- Holds one glass slide in a sloping chute, then lets it go.
- Datum: chute centre line and the slide's underside. Slides are 1.0 to 1.2 mm thick.
- The slide rides on two rods with 13 mm free between them; the floor is 1 mm below the slide.
- Motor shaft: crosswise, its axis 20 mm above the slide's underside, 5 mm diameter. It ends 16 mm left of the centre line and has two flats, 3 mm across, from 16 to 22 mm. The motor's panel begins at 23 mm.
- Shut, the part rests on a rubber buffer, 7 mm diameter and 10 mm long, centred on the chute. The buffer's axis is 5 mm downhill of the shaft and 13.5 mm below it.
- Motion: 60° uphill to open, 0.03 N·m available.
- A slide arrives with 3.4 mJ.
- 300 a year.

To be sure of catching a 1 mm edge, the blade must reach below the slide. It is 10 mm wide, so it dips between the rods with 1.5 mm each side. Its tip ends 0.7 mm under the glass and 0.3 mm above the floor.

I mill it in one piece from aluminium: a 13 mm hub with a blade that tapers to 3 mm. The 3 mm part is flat where it meets the buffer, which stands directly behind it and takes the blow instead of the motor's gears. Opened by 60°, the blade's lowest corner is about 8 mm above the chute, well over a 1.2 mm slide.

The hub runs out toward the motor and stops 0.6 mm from its panel. The bore is reamed to 5 mm. An M3 set screw bears on the shaft's flat, with 4 mm of hub wall for its thread.

The model, in build123d:

```python
"""Shutter. Its blade dips between the chute's rods, below the slide.

The shaft's axis is at x = z = 0, 20 mm above the slide's underside. x points uphill, y to the left; the chute's centre line is at y = -45.
"""

from build123d import *

CUT = Mode.SUBTRACT
UP = (0, 0, 1)
REAR = (1, 0, 0)
LEFT = (0, 1, 0)
CHUTE_Y = -45


def across(axis, at):
    """The sketch plane square to an axis, on which points are (y, z), (x, z) or (x, y)."""
    return {"x": Plane.YZ.offset(at), "y": Plane.XZ.offset(-at), "z": Plane.XY.offset(at)}[axis]


WAY = {"x": REAR, "y": LEFT, "z": UP}


def prism(axis, points, start, end, mode=Mode.ADD):
    """An outline, extruded along an axis. A third number at a corner is its radius."""
    with BuildSketch(across(axis, start)) as sketch:
        Polygon(*[p[:2] for p in points], align=None)
        for corner in (p for p in points if len(p) > 2 and p[2]):
            fillet(sketch.vertices().sort_by_distance((*corner[:2], 0))[0], corner[2])
    return extrude(sketch.sketch, end - start, dir=WAY[axis], mode=mode)


def rods(axis, centres, d, start, end, mode=Mode.ADD):
    with BuildSketch(across(axis, start)) as sketch:
        with Locations(*centres):
            Circle(d / 2)
    return extrude(sketch.sketch, end - start, dir=WAY[axis], mode=mode)


def holes(axis, centres, d, start, end):
    rods(axis, centres, d, start, end, CUT)


def about(centre, pitch):
    return centre - pitch / 2, centre + pitch / 2


CHUTE_FLOOR = -1
SHUTTER_N = 20
SHUTTER_T = 3

half, tip, blade = SHUTTER_T / 2, CHUTE_FLOOR + 0.3 - SHUTTER_N, about(CHUTE_Y, 10)
with BuildPart() as shutter:
    rods("y", [(0, 0)], 13, blade[0], -22.6)
    prism("y", [(-6, 0), (-6, -2.4), (-half, -9, 8), (-half, tip, 0.5), (half, tip, 0.5), (half, -9, 8), (6, -2.4), (6, 0)], *blade)
    holes("y", [(0, 0)], 5, blade[0], -22.6)
    holes("z", [(0, -26.3)], 3, 0, 7)  # M3

result = shutter.part
```
